Three hand screws close the lid of a glass bioreactor. They stand 88 mm from its axis, 120° apart. Design the screw so that no one can crush the glass with it.

Take the top face of the support ring, which is 304 steel, as datum. The ring is 10 mm thick and tapped M6 × 1 right through. The lid's rim is 5 mm thick with a 9 mm hole. When the screws are finger-tight, its top face is 18 mm above the datum and the rubber seal is squeezed 20%. The lid may come down another 0.2 mm. Beyond that, more torque must not reach the glass under the seal.

At 0.5 bar the lid lifts with 814 N, or 271 N a screw, besides the seal's own force. Users turn it by hand with about 0.5 N m. A handle's leg stands 27 mm from the nearest screw's axis. The screws are steamed at 121 °C with the reactor. Make 600 a year.

A plain screw would pass all its torque through the seal into the glass, so this one has two shoulders. It is turned in one piece from 304, which bears the steam. The ring is 304 too, and the two can gall when dry, so the thread and the lower shoulder must be kept greased with a grease that bears steam.

The upper shoulder, 14 mm across, presses on the lid. Below it an 8 mm shank, 17.8 mm long, passes through the 9 mm hole. Finger-tight, the shank ends 0.2 mm above the ring. After that travel it meets the steel, and further torque stays between screw and ring.

A 4.6 mm relief, 1.5 mm long, separates thread and shank, so the shoulder can seat squarely. It is the weakest section: 271 / 16.6 = 16 MPa before the seal's force. The M6 thread below is 8.7 mm long and ends level with the ring's underside when finger-tight.

The head is 20 mm across and 20 mm high, on a neck 10 mm high. Two flats 12 mm apart over its top 15 mm give the fingers a hold without a tool.

The part in FreeCAD (millimetres):

```python
"""Lid screw. z = 0 is its upper shoulder, on the lid's top face, 18 mm above the support ring's top face when finger-tight.
Finger-tight, it squeezes the O-ring 20% and can be taken up further. At 25% its lower shoulder seats, which limits the load on the glass."""

import FreeCAD as App
import Part
from FreeCAD import Vector

FOOT_H = 2
BASE_T = 6
POST_L = 264
RING_T = 10
POST_Z = FOOT_H + BASE_T
RING_Z = POST_Z + POST_L
LID_Z = 300
CLAMP_D, CLAMP_L, CLAMP_SHANK_D, CLAMP_RELIEF, TAKE_UP = 6, 28, 8, (4.6, 1.5), 0.2
CLAMP_SHANK_L = LID_Z - RING_Z - RING_T - TAKE_UP
CLAMP_NECK, CLAMP_HEAD, CLAMP_FLATS = (14, 10), (20, 30), (12, 15)  # diameter or width, height


def half(*points):
    """Half section of a round piece, as (radius, height)."""
    corners = [Vector(r, 0, z) for r, z in points]
    return Part.Face(Part.makePolygon(corners + corners[:1]))


def solid(*profile):
    """Half section inside a profile that runs from one end to the other."""
    return half((0, profile[0][1]), *profile, (0, profile[-1][1]))


def flats(width, height, top):
    """What two flats, facing +x and -x, take away below top."""
    return [Part.makeBox(15, 40, height, Vector(x, -20, top - height)) for x in (width / 2, -width / 2 - 15)]


CLAMP_THREAD_Z = -CLAMP_SHANK_L - CLAMP_RELIEF[1]
CLAMP_PROFILE = [(CLAMP_D / 2 - 0.7, -CLAMP_L), (CLAMP_D / 2, 0.7 - CLAMP_L), (CLAMP_D / 2, CLAMP_THREAD_Z), (CLAMP_RELIEF[0] / 2, CLAMP_THREAD_Z), (CLAMP_RELIEF[0] / 2, -CLAMP_SHANK_L),
                 (CLAMP_SHANK_D / 2, -CLAMP_SHANK_L), (CLAMP_SHANK_D / 2, 0), (CLAMP_NECK[0] / 2, 0), (CLAMP_NECK[0] / 2, CLAMP_NECK[1]),
                 (CLAMP_HEAD[0] / 2 - 1, CLAMP_NECK[1]), (CLAMP_HEAD[0] / 2, CLAMP_NECK[1] + 1), (CLAMP_HEAD[0] / 2, CLAMP_HEAD[1] - 1), (CLAMP_HEAD[0] / 2 - 1, CLAMP_HEAD[1])]

screw = solid(*CLAMP_PROFILE).revolve(Vector(0, 0, 0), Vector(0, 0, 1), 360)
screw = screw.cut(flats(*CLAMP_FLATS, CLAMP_HEAD[1]))

result = screw
Part.show(result)
```
